Inside a strain wave joint drive, the thin gear cup is screwed by its boss to a steel spring. Design the piece that presses on the boss from inside the cup and also steadies the end of the input shaft.

Take the boss's inner face as zero, heights into the cup. The boss is 27.2 mm across with a bore of 11, and the bore is free down to -1.9. Six M3 screws pass it on a 19 circle, with their heads on your piece. They hold 54 N m at peak by friction, which is 950 N at each screw. A diamond-coated shim between boss and spring gives the grip: at a friction of 0.5, each screw must clamp with at least 1.9 kN.

The shaft turns at up to 4,000 rpm in a 685 ball bearing, 5 x 11 x 5, which must lie between +2 and +7. The shaft is located at its other end, so this bearing has to be free to slide. It runs in grease. Yearly need: 240.

Two jobs share one axis, so one turned ring does both. It is 27 mm across, nearly as wide as the boss, and 7 high, which spreads the six screws' force over the boss and just covers the bearing's length.

A 10.96 pilot, 1.6 long, centres it in the boss and stops 0.3 short of what lies below. The bearing's seat is bored 11.01, a sliding fit, and 5.6 deep, so 0.6 is left under the bearing for the shaft to find its own place.

The 3.4 screw holes leave 2.3 mm of wall both to the bearing's seat and to the outside. 7075-T6 stands the pressure under small screw heads. Outside and bearing seat are turned in one chucking, the pilot in a collet, and the holes are drilled in a jig. It stays bare, as it lives in grease.

The part in CadQuery (millimetres):

```python
"""Clamp ring. Z runs into the cup, and the boss's inner face, the brief's zero, lies at Z = 19.2 (CLAMP_Z)."""

import cadquery as cq

CLAMP_Z = 19.2
CLAMP_TOP = 26.2
SLIDING_685 = 11.01
END_FLOAT = 0.6

PILOT_SEAT_Z = CLAMP_TOP - 5 - END_FLOAT
CLAMP_RING = [(4.2, CLAMP_Z - 1.6), (5.2, CLAMP_Z - 1.6), (5.48, CLAMP_Z - 1.3), (5.48, CLAMP_Z), (13, CLAMP_Z), (13.5, CLAMP_Z + 0.5), (13.5, CLAMP_TOP - 0.3), (13.2, CLAMP_TOP),
              (6, CLAMP_TOP), (SLIDING_685 / 2, CLAMP_TOP - 0.5), (SLIDING_685 / 2, PILOT_SEAT_Z), (4.2, PILOT_SEAT_Z)]

result = (
    cq.Workplane("XZ")
    .polyline(CLAMP_RING)
    .close()
    .revolve(360, (0, 0), (0, 1))
    .faces(">Z")
    .workplane(origin=(0, 0, CLAMP_TOP))
    .polarArray(19 / 2, 0, 360, 6)
    .hole(3.4)
)
```
